Eight of these stand on the iron rim of an infrared burner, 40,000 a year in all. Each holds down the burner's hot front sheet and carries the rail of a wire guard above it.

Heights are from the rim:
- The rim has an M4 thread, 12 mm deep.
- The front sheet is 1 mm thick and lies on the rim. Its slot is 6.5 mm wide and 9.5 mm long. The sheet must slide as it heats, yet not lift by more than about 0.3 mm.
- The rail's underside is at 14 mm, with a slot of the same size. An M4 screw with 6 mm of thread comes down through it.
- The guard's wire cloth, between 12 and 14 mm, comes no nearer than 7 mm to the axis.
- It must be tightened and removed with a spanner after long service beside a face at 850 °C.

The awkward demand is to hold a sheet down without clamping it. A shoulder 5.5 mm across and 1.2 mm high bottoms on the rim, so the 1 mm sheet keeps 0.2 mm of play. In the 6.5 mm slot it has 0.5 mm free at each side.

The piece is turned from 10 mm hexagon bar in stainless 303, which cuts well and resists the heat and damp of an oven. Two hexagons 2 mm thick are left standing. The lower one bridges the sheet's slot, the upper one the rail's, and either takes a spanner. Their corners reach 5.8 mm from the axis, clear of the wire cloth. Between them the body is turned down to 7 mm.

An M4 stud 8 mm long goes into the rim. A relief 3 mm across under the shoulder lets it seat fully. The top is tapped M4, 7 mm deep, for the 6 mm screw.

The part in CadQuery (millimetres):

```python
"""Spacer. z = 0 is the shoulder that bottoms on the rim."""

from math import cos, radians, tan
import cadquery as cq

SCREW_D = 4
SHOULDER_D, SHOULDER_L = 5.5, 1.2  # bottoms on the rim, and leaves the front sheet free to slide
SPACER_D, SPACER_L = 7, 14
SPACER_AF, SPACER_HEX, SPACER_TAP_DEEP = 10, 2, 7  # a thin hexagon at each end: one over the front sheet, one under the rail
STUD_L, STUD_RELIEF_D, STUD_RELIEF_L = 8, 3, 1.5  # M4 into the rim


def turned(*outline):
    """A solid of revolution about Z, from its half section in (radius, z)."""
    return cq.Workplane("XZ").polyline(outline).close().revolve(360, (0, 0, 0), (0, 1, 0))


def drilled(d, deep):
    """A blind hole from z = 0 down, with the point of a 140 degree drill."""
    return turned((0, 0), (d / 2, 0), (d / 2, -deep), (0, -deep - d / 2 * tan(radians(20))))


def tapped(d, pitch, deep):
    thread = cq.Workplane("XY").circle(d / 2).extrude(-deep)
    return drilled(d - pitch, deep + 3 * pitch).union(thread)


r = SCREW_D / 2
corners_d = SPACER_AF / cos(radians(30))
stud = turned((0, -STUD_L), (r - 0.5, -STUD_L), (r, 0.5 - STUD_L), (r, -STUD_RELIEF_L), (STUD_RELIEF_D / 2, -STUD_RELIEF_L), (STUD_RELIEF_D / 2, 0),
              (SHOULDER_D / 2, 0), (SHOULDER_D / 2, SHOULDER_L), (0, SHOULDER_L))
spacer = (
    cq.Workplane("XY", origin=(0, 0, SHOULDER_L))
    .polygon(6, corners_d)
    .extrude(SPACER_HEX)
    .faces(">Z").workplane()
    .circle(SPACER_D / 2)
    .extrude(SPACER_L - SHOULDER_L - 2 * SPACER_HEX)
    .faces(">Z").workplane()
    .polygon(6, corners_d)
    .extrude(SPACER_HEX)
    .union(stud)
    .cut(tapped(SCREW_D, 0.7, SPACER_TAP_DEEP).translate((0, 0, SPACER_L)))
)

result = spacer
```
